Two of these plates, one on each side of a gantry corner, square the corner and hold the axle of two belt idlers between them.

- Datum: the frame's outer top corner; x inward along the top beam, y down along the side beam. Both beams are 20 wide and flush, and the plates lie 40 apart on their faces.
- Each beam has a nut slot along its middle, 10 from its outer edge, for M4 screws.
- Idler axle: M5, at x = 47, y = 30.
- Two belts turn 90° here, each with up to 86 N. That is 122 N on each plate, inward and down.
- On the side beam, a stop begins at y = 60.5.
- The same piece should fit all four places.
- 6,000 a year.

The load lies in the plane of the plate, so flat sheet is enough: 2.28 mm 5052, laser cut and powder coated. The axle presses on its hole with 122/(5 × 2.28) = 11 MPa.

Two M4 holes lie over each beam's slot, at x = 35.5 and 60 on the top beam and y = 27 and 52 on the side beam. Spacing them about 25 apart makes each leg resist turning, which is what keeps the corner square.

The outline stays 1 to 1.5 mm inside the beams' outer edges. It reaches 68 along the top and 60.3 down the side, just short of the stop. A slanting edge joins the legs and leaves 3 mm of metal outside the axle's 5.2 hole. With no bends or countersinks, the piece can be turned over for the other corners.

CAD program (CadQuery, mm):

```python
"""Gusset."""

import cadquery as cq

CLEARANCE = {2: 2.4, 2.5: 2.9, 3: 3.4, 4: 4.5, 5: 5.5}
CELL = 20
BASE_W = 430
OUTER = BASE_W / 2
SLOPE_L = 560
GUSSET_T, GUSSET_OUTLINE = 2.28, [(1, 1.5), (68, 1.5), (68, 20), (20, 60.3), (1, 60.3)]  # from the corner: inward, down the slope
GUSSET_TOP_SCREWS, GUSSET_SIDE_SCREWS = (35.5, 60), (27, 52)
WHEEL_X = 168
CORNER_Y = 530

GUSSET_SCREWS = [(x, CELL / 2) for x in GUSSET_TOP_SCREWS] + [(CELL / 2, y) for y in GUSSET_SIDE_SCREWS]


def make_gusset():
    return (
        cq.Workplane("XY")
        .polyline(GUSSET_OUTLINE)
        .close()
        .extrude(GUSSET_T)
        .edges("|Z")
        .fillet(2)
        .faces(">Z")
        .workplane(origin=(0, 0, 0))
        .pushPoints(GUSSET_SCREWS)
        .hole(CLEARANCE[4])
        .pushPoints([(OUTER - WHEEL_X, SLOPE_L - CORNER_Y)])
        .hole(5.2)
    )


result = make_gusset()
```
